Design a clip-in battery pack's underside. Zero: the pack's seat plane (z up) and mid-plane; y tailward; millimetres.

- Craft's bay: pocket ±26.3 by ±44.6, sides leaning in 3°, floor z −9.3, rear sides 22° from y 32.
- Lid, PC V0, closed for good: mouth ±28.8, y −62.8 to 64.3, front corners cut 25° from (±27.3, −41), rear sides 8° from y 48; flanks leaning in 5° upward; inside of the roof z 19.5 at x ±26.1; side ledges at z 1.2, in to x ±28.3.
- Cells: 42 × 76 × 24, centred at y −4.
- Board: underside z 5.4, thread-forming screws 2 × 5 at (±13, 52).
- Socket: 22 × 5 at y 39.5, mouth down; ears at x ±14, z −7.2, for countersunk thread-forming screws 1.7 × 5 from below.
- Two latch levers at y −20.5: journals 2 across, 29.6 long, at x ±26.1, z 18.3; hooks 8 wide, out to x ±27.4, down to z −3.7, stopped inward at x ±22.9. Springs, 3.5 across, bear at x ±22.4, z 8.4.

No finger force may reach the cells. Flame class V-0.

The lid is PC V0, so the tub is moulded in the same: it meets the flame class and the two can be welded ultrasonically. The rim has a pilot with 0.05 play and, below it, a step 0.5 high that is 0.2 oversize. The step melts until the rim lands on the lid's ledges.

Walls are 1.2 thick and hang 0.3 clear of the bay. Where they turn into the flange they have fillets of 0.6 outside and 1.8 inside, which keeps the thickness even.

Two upright walls, 1.7 thick, stand between cells and latches. They stop the levers at x 22.9, seat the springs in open grooves and so keep a finger's push off the pouches. Cheeks at their ends bear the journals in seats open toward the lid, which shuts them in. Notches let the hooks through. Two bosses carry the board. The socket's ears are screwed down to two pads on the floor: the screws take the push of mating, the pads the pull of parting.

The part in CadQuery (millimetres):

```python
"""Battery tub. The seat plane, which is the brief's zero, lies at z = 53.3 here."""

import math
import cadquery as cq

CORNER_R = 0.7
SHUT_OFF = 3.5  # the edges of a window lean so far where the halves of the mould shut on each other
SEAT = 53.3
PACK_X = 30
OPEN_BOTTOM = (0, 0, 40, 0, -90)
OPEN_TOP = (0, 0, SEAT + 10, 0, 90)
BOSS_D = 4.4
PILOT_D = 1.6
BOSS_DRAFT = 0.6
WELD_PLAY = 0.05
WELD_SHEAR = 0.2
PACK_WELD_H = 0.5  # the height of the step round the battery tub
PACK_WALL = 1.2
TUB_Z = 44.3
TUB_X = 26
TUB_Y = 44.3
WELD_LEDGE_X = PACK_X - 1.7
PACK_SIDE, PACK_FRONT, PACK_CORNER = (PACK_X, 0, SEAT, 0, 5), (0, -64, SEAT, -90, 1), (28.4, -41.5, SEAT, -25, 1)
PACK = [PACK_SIDE, PACK_FRONT, PACK_CORNER, (PACK_X, 34, SEAT, 35, 4), (0, 46.5, SEAT, 90, 2), OPEN_BOTTOM, OPEN_TOP]
TAIL_SLOPE = (PACK_X, 42, 55, 8, 33)
TAIL = [TAIL_SLOPE, PACK_SIDE, (0, 65.5, SEAT, 90, 2), (0, 25, 0, -90, 0), OPEN_BOTTOM, OPEN_TOP]
TUB = [(TUB_X, 0, SEAT, 0, -3), (TUB_X, 32, SEAT, 22, -3), (0, -TUB_Y, SEAT, -90, -3), (0, TUB_Y, SEAT, 90, -3), (0, 0, TUB_Z, 0, -90), (0, 0, SEAT + 4, 0, 90)]
BUTTON_Y = -20.5
BUTTON_Z = 61.7
BUTTON_L = 23
LATCH_W = 8
LATCH_X = 24.6
HOOK_X = 27.4
HOOK_Z = 49.6
JOURNAL_X, JOURNAL_Z, JOURNAL_D, LATCH_SWING = 26.1, 71.6, 2, 4.5
LATCH_TRAVEL = (JOURNAL_Z - HOOK_Z) * math.sin(math.radians(LATCH_SWING))
CRADLE_X, CRADLE_T, CRADLE_L, CRADLE_TOP = LATCH_X - LATCH_TRAVEL, 1.7, BUTTON_L + 6.6, BUTTON_Z + 4
LATCH_SPRING = dict(wire=0.35, outer=3.5, active_coils=5, free_length=9, fitted_length=6)
LATCH_SEAT_X = CRADLE_X - 0.5
CELL_Z = TUB_Z + PACK_WALL
BMS_Z = 58.7
BMS_SCREW = (13, 52)
PLUG_Y = 39.5
BLADE_PITCH = 2.5
BLADE_NETS = ["PLUS"] * 3 + ["MINUS"] * 3 + ["DATA"] * 2  # from -x
PLUG_W = BLADE_PITCH * len(BLADE_NETS) + 2
PLUG_D = 5
SOCKET_EAR = 14
SOCKET_EAR_Z = CELL_Z + 0.6


def tan(degrees):
    return math.tan(math.radians(degrees))


def way(facing, tilt=0):
    facing, tilt = math.radians(facing), math.radians(tilt)
    return cq.Vector(math.cos(facing) * math.cos(tilt), math.sin(facing) * math.cos(tilt), math.sin(tilt))


def block(x0, x1, y0, y1, z0, z1):
    return cq.Workplane("XY", origin=(x0, y0, z0)).box(x1 - x0, y1 - y0, z1 - z0, centered=False)


def above(z):
    return block(-400, 400, -400, 400, z, z + 400)


def below(z):
    return block(-400, 400, -400, 400, z - 400, z)


def faceted(facets, inset=0.0, edge=0.0, twin=(-1, 1)):
    """The body inside the facets and their twins on the other side, set in by inset, its edges rounded."""
    depth = inset + edge
    body = block(-300, 300, -300, 300, -300, 300)
    for x, y, z, facing, tilt in facets:
        out = way(facing, tilt)
        has_twin = abs(out.x * (twin[0] - 1) + out.y * (twin[1] - 1)) > 1e-6
        for a, b in [(1, 1), twin] if has_twin else [(1, 1)]:
            normal = cq.Vector(a * out.x, b * out.y, out.z)
            plane = cq.Plane(origin=cq.Vector(a * x, b * y, z) - normal * depth, normal=normal)
            body = body.cut(cq.Workplane(plane).rect(2000, 2000).extrude(1000))
    return body.union(body.solids().shell(edge)) if edge else body


def peg(d, root, tip, draft=BOSS_DRAFT):
    """A boss along z, d across at its tip and wider toward its root."""
    grown = d / 2 + (tip - root) * tan(draft)
    return cq.Workplane(obj=cq.Solid.makeCone(grown, d / 2, tip - root, cq.Vector(0, 0, root)))


def pairs(*points):
    return [(side * x, y) for x, y in points for side in (1, -1)]


def and_twin(shape):
    return shape.mirror("YZ", union=True)


def tub_body(inset=0.0):
    return faceted(TUB, inset, PACK_WALL + CORNER_R - inset)


def blended(tub, z, radius):
    """What hangs of a tub under z, with the fillet that blends it into a flange there."""
    return (
        tub.intersect(below(z))
        .union(block(-50, 50, -80, 80, z, z + 1))
        .edges(cq.selectors.BoxSelector((-40, -60, z - 0.1), (40, 60, z + 0.1)))
        .fillet(radius)
    )


def pack_body(inset):
    return faceted(PACK, inset, 0.5).union(faceted(TAIL, inset, 0.5))


def latch_notch():
    bottom, top = HOOK_Z - 0.3, SEAT + 2
    low, high = [LATCH_W / 2 + 0.15 + (z - HOOK_Z) * tan(SHUT_OFF) for z in (bottom, top)]
    return (
        cq.Workplane("YZ", origin=(CRADLE_X, BUTTON_Y, 0))
        .polyline([(-low, bottom), (low, bottom), (high, top), (-high, top)])
        .close()
        .extrude(HOOK_X + 0.2 - CRADLE_X)
    )


def cradle_cheek():
    """It bears one end of a button's journal, which the lid's corner shuts in, and keeps a finger's force off the cells."""
    seat_d = JOURNAL_D + 0.2
    journal_seat = (
        cq.Workplane("XY")
        .box(seat_d + 4, 2, seat_d + 4)
        .edges("|Y")
        .fillet(seat_d / 2)
        .translate((JOURNAL_X - 0.05 + 2, 0, JOURNAL_Z + 0.05 + 2))
    )
    return (
        faceted([(0, 0.75, CELL_Z, 90, 0.5), (CRADLE_X - 0.7, 0, CELL_Z, 180, 0.5), (WELD_LEDGE_X - 0.2, 0, SEAT, 0, 0.5), (0, 0, JOURNAL_Z + 0.6, 0, 90), (0, 0, CELL_Z - 0.2, 0, -90)], twin=(1, -1))
        .intersect(faceted([PACK_SIDE], PACK_WALL + 0.2))
        .cut(journal_seat)
    )


def spring_seat():
    """A groove in the cradle, open at the top, in which the latch spring's end comes to rest."""
    return (
        cq.Workplane("YZ", origin=(LATCH_SEAT_X, BUTTON_Y, BUTTON_Z + 4))
        .slot2D(11.8, LATCH_SPRING["outer"] + 0.3, 90)
        .extrude(1)
    )


def make_battery_tub():
    # the rim's pilot and its shear step
    tub = pack_body(PACK_WALL + WELD_PLAY).intersect(block(-50, 50, -80, 80, SEAT, SEAT + PACK_WALL))
    tub = tub.union(pack_body(PACK_WALL - WELD_SHEAR).intersect(block(-50, 50, -80, 80, SEAT, SEAT + PACK_WELD_H)))
    tub = tub.union(blended(tub_body(), SEAT, PACK_WALL / 2).intersect(below(SEAT)))
    tub = tub.cut(blended(tub_body(PACK_WALL), SEAT + PACK_WALL, 1.5 * PACK_WALL))
    tub = tub.cut(and_twin(latch_notch()))

    # two walls cradle the cells, seat the latch springs and stop the buttons
    cradle = (
        cq.Workplane("XY", origin=(CRADLE_X - CRADLE_T / 2, BUTTON_Y, CELL_Z))
        .rect(CRADLE_T + 0.04, CRADLE_L)
        .extrude(CRADLE_TOP - CELL_Z, taper=0.5)
    )
    tub = tub.union(and_twin(cradle))
    cheek = cradle_cheek()
    cheek_room = tub_body(0.5).union(above(SEAT + 0.5))
    for side in (1, -1):
        placed = cheek.translate((0, BUTTON_Y + side * (CRADLE_L / 2 - 0.85), 0))
        tub = tub.union(and_twin(placed.intersect(cheek_room)))
    tub = tub.cut(and_twin(spring_seat()))

    # the board stands on two bosses; the socket is screwed to two pads on the floor, and the screws take the push of mating
    for x, y in pairs(BMS_SCREW):
        tub = tub.union(peg(BOSS_D - 0.2, SEAT + PACK_WALL, BMS_Z).translate((x, y, 0)))
    for x, y in pairs((SOCKET_EAR, PLUG_Y)):
        tub = tub.union(peg(BOSS_D, CELL_Z - 0.3, SOCKET_EAR_Z).translate((x, y, 0)))
    tub = (
        tub.copyWorkplane(cq.Workplane("XY", origin=(0, 0, BMS_Z)))
        .pushPoints(pairs(BMS_SCREW))
        .cskHole(PILOT_D, PILOT_D + 0.6, 90, depth=4.4)
    )
    underside = cq.Plane(origin=(0, PLUG_Y, TUB_Z), xDir=(1, 0, 0), normal=(0, 0, -1))
    tub = (
        tub.copyWorkplane(cq.Workplane(underside))
        .pushPoints(pairs((SOCKET_EAR, 0)))
        .cskHole(1.9, 3.6, 90)
    )
    plug_window = (
        cq.Workplane("XY", origin=(0, PLUG_Y, TUB_Z))
        .rect(PLUG_W + 0.3, PLUG_D + 0.3)
        .extrude(PACK_WALL + CORNER_R)
    )
    return tub.cut(plug_window)


result = make_battery_tub()
```
